Leads at a robot's wrist keep moving, and students snag them. This piece keeps an angled plug in the side of its motor.

Datum: the motor's axis, with z = 0 on the end face of a holder that surrounds the motor; x points at the plug.

- Motor: 56 mm diameter, warm in use.
- Plug: 16 mm wide, from z = −7 to 0, reaching x = 35.5. It lies in a holder pocket, 16.4 mm wide and open outward.
- Boot: 7 mm round, leaving the plug along +z at x = 31.6.
- Holder: 2.4 mm pilot holes, 7 deep, at x = 31, y = ±12.5, for 3 x 12 countersunk tapping screws.
- Withstand a 30 N tug on the lead.
- One plug must come out without disturbing others.
- Five in each arm, 1,500 a year.

The pocket is open outward, so the saddle has to close it. A lip, 16 mm wide and 2.3 mm thick, reaches 6.8 mm down in front of the plug with 0.2 mm to spare. If a 30 N tug presses the plug outward at half its height, the lip sees about 7 MPa at its root.

Above the lip, a 7 mm slot holds the boot against the motor, so the lead bends beyond the plug and not at its contacts.

Two countersunk screws pass through a lug 6 mm thick, which leaves 6 mm of thread in the holder. The wings beside it are 4 mm thick and follow the motor with 0.2 mm of play. With the screws out, saddle and plug come away outward together.

It is printed in ABS, which stands the motor's warmth, with the lip upward and supports under the wings.

The part in CadQuery (millimetres):

```python
"""Clamp saddle."""

import cadquery as cq

M3_CLEAR = 3.4
TAPPER_HEAD = 5.6
PLAY = 0.2  # round printed pieces
SMALL_D = 56
SOCKET_FROM_REAR = 8.5
PLUG_OUT, PLUG_WIDTH, PLUG_HEIGHT = 7.5, 16, 7
BOOT_D = 7
BOOT_OUT = 3.6
BAND_D, BAND_LENGTH, SADDLE_LENGTH, SADDLE_LUG, SADDLE_FROM = 63, 12, 4, 6, 21
LUG_REACH, LUG_WIDTH, LUG_SCREW, LUG_BOSS_R = 38, 21, (31, 12.5), 4


def both_sides(points):
    return [*points, *[(x, -y) for x, y in points]]


def block(x, y, z):
    """A box between pairs of coordinates."""
    size = [b - a for a, b in (x, y, z)]
    return cq.Workplane("XY").box(*size, centered=False).translate((x[0], y[0], z[0]))


PLUG_REACH, PLUG_FLOOR = SMALL_D / 2 + PLUG_OUT + PLAY, SOCKET_FROM_REAR - PLUG_HEIGHT / 2
SADDLE_SCREWS = both_sides([LUG_SCREW])


def plug_saddle():
    """Grips the boot of a plug and shuts its pocket with a lip; it comes off outward, with the plug. z = 0 on the band."""
    band = (
        cq.Workplane("XY")
        .circle(BAND_D / 2)
        .extrude(SADDLE_LENGTH)
        .intersect(block((SADDLE_FROM, LUG_REACH), (-BAND_D / 2, BAND_D / 2), (0, SADDLE_LENGTH)))
    )
    lug = (
        block((SADDLE_FROM, LUG_REACH), (-LUG_WIDTH / 2, LUG_WIDTH / 2), (0, SADDLE_LUG))
        .edges("|Z and >X")
        .fillet(2.5)
    )
    bosses = cq.Workplane("XY").pushPoints(SADDLE_SCREWS).circle(LUG_BOSS_R).extrude(SADDLE_LUG)
    bore = cq.Workplane("XY").circle(SMALL_D / 2 + PLAY).extrude(SADDLE_LUG)
    lip = block(
        (PLUG_REACH, LUG_REACH),
        (-PLUG_WIDTH / 2, PLUG_WIDTH / 2),
        (PLUG_FLOOR + PLAY - BAND_LENGTH, 0),
    )
    way = cq.Workplane("XY").slot2D(SMALL_D + 2 * BOOT_OUT + BOOT_D, BOOT_D).extrude(SADDLE_LUG)
    return band.union(lug).union(bosses).cut(bore).union(lip).cut(way)


saddle = (
    plug_saddle()
    .faces(">Z")
    .workplane(origin=(0, 0, SADDLE_LUG))
    .pushPoints(SADDLE_SCREWS)
    .cskHole(M3_CLEAR, TAPPER_HEAD, 90, depth=SADDLE_LUG)
)

result = saddle
```
